This part clamps the outer ring of a servo motor's rear bearing into its bracket. Datum: the ring's inner face and the shaft axis.

- Bearing: outer ring 19 mm outside, its flat face running from 15.75 to 18.6 mm across. It stands 0.4 mm proud of the bracket. The inner ring, 10.2 outside, turns.
- Shaft: an 8 mm neck passes through. The part is hung on it before the bearing is pressed on.
- Screws: three M2, from the far side of the bracket, at radius 13.3 and at 30, 150 and 270 degrees. They reach 1.9 mm past the datum and pull 250 N each.
- A connector, 8.2 wide, begins 11.9 mm from the axis at 90 degrees, at the same height.
- Room: radius 16; the stator begins 3.3 mm from the datum.
- Load: 58 N along the shaft, away from the bracket's shoulder. The clamp must not depend on the ring's exact width.
- 50,000 a year.

A flat plate that touches only the bearing ring answers the main demand. It stays 0.4 mm clear of the bracket, so the screws' torque alone sets the clamp, 3 x 250 = 750 N, whatever the ring's width.

The screws come from the other side, so the plate is also the nut. In S355, 2 mm thick, it gives nearly five M2 threads. Each screw pulls 4.0 mm outside the ring's flat face, across a section 16 wide: 250 x 4.0 / (16 x 2² / 6) = 94 MPa. The necks between the bore and the middle of each side, 3.6 wide, carry more. Two of them hold each corner, so each bends with 250 x 4.0 / (2 x cos 30°) = 577 N mm: 577 / (3.6 x 2² / 6) = 241 MPa. S355 yields at 355, which leaves about a third in hand.

The 16 mm bore leaves a 1.3 mm band on the outer ring's flat face and clears the turning one by 2.9 all round.

The outline is a triangle with a screw in each corner, cut to radius 15.8. Its sides lie 11.6 from the axis, and one of them passes the connector with 0.3 to spare. Its bore is pierced and its outline blanked in one stroke. The screw holes, 1.6 mm before tapping, are narrower than the plate is thick and would soon break a punch, so they are drilled, then tapped.

CAD program (CadQuery, mm):

```python
"""Bearing retainer. It bears on the outer ring alone, 0.4 clear of the bracket, so that the screws' torque sets the clamp: 750 N"""

import cadquery as cq

REAR_LIP_D = 16
RETAINER_D, RETAINER_FLAT, RETAINER_T, RETAINER_R, RETAINER_ANGLE = 31.6, 11.6, 2, 13.3, 30
M2 = 2


def retainer_plate():
    """A triangle with a screw in each cut corner; one side leaves room for the power socket."""
    disc = cq.Workplane("XY").circle(RETAINER_D / 2).extrude(RETAINER_T)
    return (
        cq.Workplane("XY")
        .transformed(rotate=(0, 0, RETAINER_ANGLE))
        .polygon(3, 4 * RETAINER_FLAT)
        .extrude(RETAINER_T)
        .intersect(disc)
        .edges("|Z")
        .fillet(RETAINER_T)
    )


result = (
    retainer_plate()
    .faces(">Z")
    .workplane(origin=(0, 0, 0))
    .hole(REAR_LIP_D)
    .faces(">Z")
    .workplane(origin=(0, 0, 0))
    .polarArray(RETAINER_R, RETAINER_ANGLE, 360, 3)
    .hole(M2)
)
```
